A workshop machine stands on a cabinet of 1.5 mm steel sheet. At one end, each bottom corner rests on a levelling foot with an M10 stem. This part passes the foot's load into the two walls of the corner.

- Datum: the inside corner of the walls, which meet at 90° with an inside bend radius of 2 mm.
- Foot axis: vertical, 19 mm from the end wall's inner face and 17.5 mm from the side wall's.
- The stem screws up and down for levelling, so it needs an M10 thread here.
- Load: up to 600 N downward on one foot.
- The two corners are mirror images of each other.
- Indoors, with chips and some oil.
- Needed: 2,400 a year, two per machine.

The sheet is too thin for a thread, and too weak to carry the foot on its own. If the end wall, the farther one, takes all 600 N at 19 mm, a 36 mm wide plate 4 mm thick sees 600 x 19 / 96 = 119 MPa. In 1.5 mm sheet it would be about 840 MPa.

So the part is a 36 mm square of 4 mm S235, laser-cut and welded along both walls. One corner has a 2 mm radius to sit in the bend, and the opposite one is rounded to 12 mm. The 12.5 mm hole centres the collar of an M10 weld nut, which gives the thread its length. At least 10 mm of steel is left between hole and edge.

The plate is flat and has no top or bottom, so turned over it fits the other corner. One part serves both.

CAD program (FreeCAD, mm):

```python
"""Foot plate. About the inside corner of the stand."""

import FreeCAD as App
import Part
from FreeCAD import Vector

WELD_HOLE = {8: 10.5, 10: 12.5}  # takes the centring collar of a weld nut DIN 929
STAND_L = 475
STAND_W = 320
SHEET = 1.5
BEND_R = 2
BOLT_X, BOLT_Y = 217, 141  # feet, from the middle of the stand
FOOT_PLATE = 36
FOOT_T = 4

hole = STAND_L / 2 - SHEET - BOLT_X, STAND_W / 2 - SHEET - BOLT_Y


def upright_edges(shape, x, y):
    """The vertical edges of shape at x, y."""
    return [
        e for e in shape.Edges
        if all(abs(v.X - x) < 1e-6 and abs(v.Y - y) < 1e-6 for v in e.Vertexes)
    ]


plate = Part.makeBox(FOOT_PLATE, FOOT_PLATE, FOOT_T)
plate = plate.makeFillet(BEND_R, upright_edges(plate, 0, 0))
plate = plate.makeFillet(12, upright_edges(plate, FOOT_PLATE, FOOT_PLATE))

result = plate.cut(Part.makeCylinder(WELD_HOLE[10] / 2, FOOT_T + 2, Vector(*hole, -1)))
Part.show(result)
```
